Hobby wheels with a 12 mm hexagon have to go on a 6 mm D-shaft. Please design the piece in between. Datum: the gearbox's mounting face on the shaft's axis, z outward.

The shaft's flat runs from z = 10 to its end at 22, with 5.4 mm over the flat. The gearbox's fixed boss ends at z = 6.5. The wheel's socket is 12.15 mm across flats and 5.5 mm deep, with its floor at z = 27. An M4 × 6 screw comes through that floor, which is 2 mm thick, and must hold the wheel on.

It passes 0.2 N m in both directions, reversing many times a second while the robot balances, and a 50 N knock along the axle, inward or outward. It has to come off with a hand key. Indoors; 4,000 a year.

Constant reversing would soon work a loose joint looser, so the shaft needs a clamped grip. An M4 set screw bears on the flat at z = 15, well inside its length, and comes off with a hexagon key.

I start from 12 mm hexagon brass bar, so the wheel's drive needs no milling, and C360 turns and taps quickly. The piece runs from z = 9, 2.5 mm clear of the fixed boss, to 27: 18 mm.

The outer 7.5 mm stays hexagonal, enough for the 5.5 mm socket. The rest is turned to 11.5 mm round. There the set screw has 2.75 mm of wall to thread in, about four turns, and stays outside the wheel's socket, within reach of a key once the wheel is off.

The 6 mm bore is 13 mm deep, so the shaft's end reaches its bottom. The last 4.5 mm is tapped M4 and takes the 4 mm of wheel screw that passes the socket's floor.

The part in CadQuery (millimetres):

```python
"""Coupler. Here z = 0 is its inner end, 9 mm out from the gearbox's mounting face."""

import math
import cadquery as cq

SHAFT_D = 6
COUPLER_L = 18
COUPLER_D = 11.5
COUPLER_ROUND_L = 10.5
COUPLER_AF = 12  # 12 mm wheel hexagon
COUPLER_BORE_L, COUPLER_PILOT_D, COUPLER_PILOT_L = 13, 5.8, 13.5
SET_SCREW_Z = 6


def turned(points):
    """The solid whose half section has these corners (radius, z)."""
    return cq.Workplane("XZ").polyline(points).close().revolve(360, (0, 0, 0), (0, 1, 0))


r, across = COUPLER_D / 2, COUPLER_AF / math.sqrt(3)
coupler = (
    cq.Workplane("XY")
    .polygon(6, 2 * across)
    .extrude(COUPLER_L)
    .intersect(turned([
        (SHAFT_D / 2 + 0.3, 0), (r - 0.4, 0), (r, 0.4), (r, COUPLER_ROUND_L),
        (across + 1, COUPLER_ROUND_L), (across + 1, COUPLER_L - 2.2), (across - 1.2, COUPLER_L),
        (2, COUPLER_L), (2, COUPLER_PILOT_L), (COUPLER_PILOT_D / 2, COUPLER_PILOT_L),
        (COUPLER_PILOT_D / 2, COUPLER_BORE_L), (SHAFT_D / 2, COUPLER_BORE_L), (SHAFT_D / 2, 0.3),
    ]))
    .cut(cq.Workplane("YZ", origin=(0, 0, SET_SCREW_Z)).circle(4 / 2).extrude(COUPLER_D))  # M4
)

result = coupler
```
